Job: carry load between the rings of a self-aligning bearing, 26 to a bearing, 520,000 a year.

Take the roller's own middle as datum, with its axis square to the line of contact.
- The two raceways are 18.04 mm apart on that line. Both are hollow along the roller, with a 54.7 mm profile radius. Leave about 0.02 mm to each.
- The line of contact lies 12.5° from the bearing's mid-plane. The outer raceway is a sphere about the bearing's centre and ends 21.8° from that plane. The bearing tilts in service, so keep some raceway in hand.
- The cage window ends 8.5 mm to each side of the middle, and its seat is 18.2 mm across.
- A guide ring faces the inner end, 8.45 mm from the middle, and straightens the roller by it.

The worst shock, 250 kN across the bearing, puts 49 kN on one roller. It runs in grease. Assembly must not depend on which end goes first.

Raceways 18.04 mm apart, less the two gaps, give an 18 mm barrel. Its 53 mm profile radius is 3 percent under the raceways'. The gap then grows by 0.018 mm toward the ends of the crown, and a 49 kN shock spreads from the middle without starting at the corners. Over 15.6 mm of crown, on an inner raceway that curves at 36.7 mm round the shaft, that is about 4,000 MPa, the usual static limit for roller bearings, with nothing in hand.

The length is a trade. At 16.4 mm, with 15.6 mm of crown, the contact reaches 20.7° from the mid-plane and leaves 1.1° of raceway for tilt. A longer roller would carry more and leave less. The chosen length also keeps 0.3 mm to each window end.

Both ends are alike, with a 15 mm flat for the guide ring to bear on and a rounded corner that fills easily in the die.

At half a million a year, cold heading from 100Cr6 wire pays. Hardening, tumbling and grinding follow, and sorting by diameter sets the clearance.

The model, in OpenSCAD:

```openscad
// Roller.

$fn = 96;

ROLLER_D = 18;
ROLLER_L = 16.4;
ROLLER_CROWN_R = 53;    // 3 percent under the raceways
ROLLER_END_D = 15;      // the flat of each end
ROLLER_CORNER = 0.4;    // along the axis
ROLLER_CORNER_R = 1.5;  // the rounding runs out into the ground barrel

end = ROLLER_L / 2;
track = ROLLER_L / 2 - ROLLER_CORNER;
barrel_steps = 24;
corner_steps = 12;

// Radius of a roller at z from its middle.
function barrel_r(z) =
    ROLLER_D / 2 - ROLLER_CROWN_R + sqrt(pow(ROLLER_CROWN_R, 2) - z * z);

// Points of the short counterclockwise arc of radius r from a to b.
function arc(a, b, r, steps) =
    let (
        d = b - a,
        l = norm(d),
        c = (a + b) / 2 + [-d[1], d[0]] / l * sqrt(r * r - l * l / 4),
        a0 = atan2(a[1] - c[1], a[0] - c[0]),
        a1 = atan2(b[1] - c[1], b[0] - c[0])
    )
    [for (i = [0:steps])
        let (t = a0 + (a1 - a0) * i / steps)
        c + r * [cos(t), sin(t)]];

module roller() {
    rotate_extrude()
        polygon(concat(
            [[0, -end]],
            arc([ROLLER_END_D / 2, -end], [barrel_r(track), -track],
                ROLLER_CORNER_R, corner_steps),
            [for (i = [1:barrel_steps - 1])
                let (z = track * (2 * i / barrel_steps - 1))
                [barrel_r(z), z]],
            arc([barrel_r(track), track], [ROLLER_END_D / 2, end],
                ROLLER_CORNER_R, corner_steps),
            [[0, end]]
        ));
}

roller();
```
